The lower right side of a bagging machine's enclosure has a slanted front panel and a straight side that meet at 57 degrees from flat. Heights are from the floor, distances from that meeting edge. The panel runs 277 mm forwards to a heavy door's hinges, welded on at 362 and 975 mm; their leaves cover its last 56 mm, and a 40 mm square steel post, welded on behind this edge, carries the door's load. A plinth covers the panel up to 220 mm. The side runs 470 mm back. Bags 300 mm high leave through it on a belt at 175 mm, between ramp cheeks at 30 and 325 mm. The ramp weighs 25 kg with bags, centred 400 mm out. It hangs on M5 screws at 13 and 344 mm, 268 and 312 mm high, with steel backing behind, and its toe bears at 157 mm. A light hood takes M4 screws at 72 and 292 mm, 802 mm high, and a cable leaves at 282 mm, 745 mm high. Staff want to see inside. The floor plate starts at 92 mm; another wall begins at 1,029 mm. 25 a year.

One sheet with one bend gives both faces and needs no corner weld. I use 2 mm 304, laser-cut, from 92 to 1,028 mm high; the panel starts at 220 mm, above the plinth.

The bags' opening is 291 mm wide, just inside the cheeks, and runs from 125 to 520 mm, so a standing bag has 45 mm above it. The window is 132 mm wide and 714 mm high, with corners of 55 mm radius. It starts 75 mm from the panel's free edge, which leaves 19 mm beside the hinge leaves.

The ramp's moment is 245 N x 0.4 m = 98 N m. Over the 133 mm from toe to screws that is about 740 N, or 185 N a screw. The screws pass through 5.5 mm holes into the backing, so the sheet is only clamped.

The hood's M4 threads are cut in the sheet itself. They have fewer than three turns, enough for a light hood but not for careless tightening. A 16 mm hole takes the cable.

The model, in CadQuery:

```python
"""Lower right wall. z is the height above the floor; panel and side meet at x = 4372, y = 147.7, and the side runs back from there along +y."""

from math import cos, radians, sin, tan
import cadquery as cq

SHEET = 2
HEAVY = 8
CLEAR = {3: 3.4, 4: 4.5, 5: 5.5, 6: 6.6, 8: 9}
CELL_RIGHT = 4372
CELL_SIDE_BACK = 620
CELL_FLOOR = 100
PLINTH_TOP = 220
HINGE_AXIS = (4132, -32)
HINGE_D = 40
PANEL_ANGLE = 33
LOWER_WINDOW = (271, 985)
NARROW_WINDOW = (75, 207)
WALL_SEAM = 1028
HOOD_TOP = 834
RAMP_Y = (178, 473)


def grid(us, vs):
    return [(u, v) for u in us for v in vs]


def pane(us, vs, radius):
    centre = (sum(us) / 2, sum(vs) / 2)
    return cq.Sketch().push([centre]).rect(us[1] - us[0], vs[1] - vs[0]).reset().vertices().fillet(radius)


def from_hinge(angle, along):
    """A point on the plane that a hinge's leaf lies on."""
    a = radians(angle)
    return (
        HINGE_AXIS[0] + along * cos(a) - HINGE_D / 2 * sin(a),
        HINGE_AXIS[1] + along * sin(a) + HINGE_D / 2 * cos(a),
    )


SLOPE = radians(PANEL_ANGLE)
START = from_hinge(PANEL_ANGLE, 22)
CORNER = (CELL_RIGHT, START[1] + (CELL_RIGHT - START[0]) * tan(SLOPE))
INNER_CORNER = (CELL_RIGHT - SHEET, CORNER[1] + SHEET / cos(SLOPE) - SHEET * tan(SLOPE))
RIGHT_PANEL = cq.Plane(
    origin=(*START, 0),
    xDir=(cos(SLOPE), sin(SLOPE), 0),
    normal=(sin(SLOPE), -cos(SLOPE), 0),
)
HOOD_SCREWS, RAMP_SCREWS = grid((220, 440), [HOOD_TOP - 32]), grid((RAMP_Y[0] - 17, RAMP_Y[1] + 19), (268, 312))
HOOD_LEAD = (430, 745)

bottom = CELL_FLOOR - HEAVY
middle = (bottom + WALL_SEAM) / 2

# folded sheet
part = (
    cq.Workplane("XY", origin=(0, 0, bottom))
    .polyline([
        START,
        CORNER,
        (CELL_RIGHT, CELL_SIDE_BACK - 2),
        (CELL_RIGHT - SHEET, CELL_SIDE_BACK - 2),
        INNER_CORNER,
        (START[0] - SHEET * sin(SLOPE), START[1] + SHEET * cos(SLOPE)),
    ])
    .close()
    .extrude(WALL_SEAM - bottom)
    .edges("|Z").edges(cq.selectors.NearestToPointSelector((*CORNER, middle))).fillet(2 * SHEET)
    .edges("|Z").edges(cq.selectors.NearestToPointSelector((*INNER_CORNER, middle))).fillet(SHEET)
)

# room for the plinth
part = part.cut(
    cq.Workplane("XY", origin=(0, -100, 0)).box(5000, CORNER[1] + 4 + 100, PLINTH_TOP, centered=False)
)

# window
part = part.cut(
    cq.Workplane(RIGHT_PANEL).placeSketch(pane(NARROW_WINDOW, LOWER_WINDOW, 55)).extrude(5, both=True)
)

wall = cq.Workplane("YZ", origin=(CELL_RIGHT, 0, 0))
part = part.cut(
    wall.placeSketch(pane((RAMP_Y[0] + 2, RAMP_Y[1] - 2), (125, 520), 10)).extrude(5, both=True)
)  # the bags' way out
for d, spots in ((4, HOOD_SCREWS), (16, [HOOD_LEAD]), (CLEAR[5], RAMP_SCREWS)):
    part = part.cut(wall.pushPoints(spots).circle(d / 2).extrude(5, both=True))

result = part
```
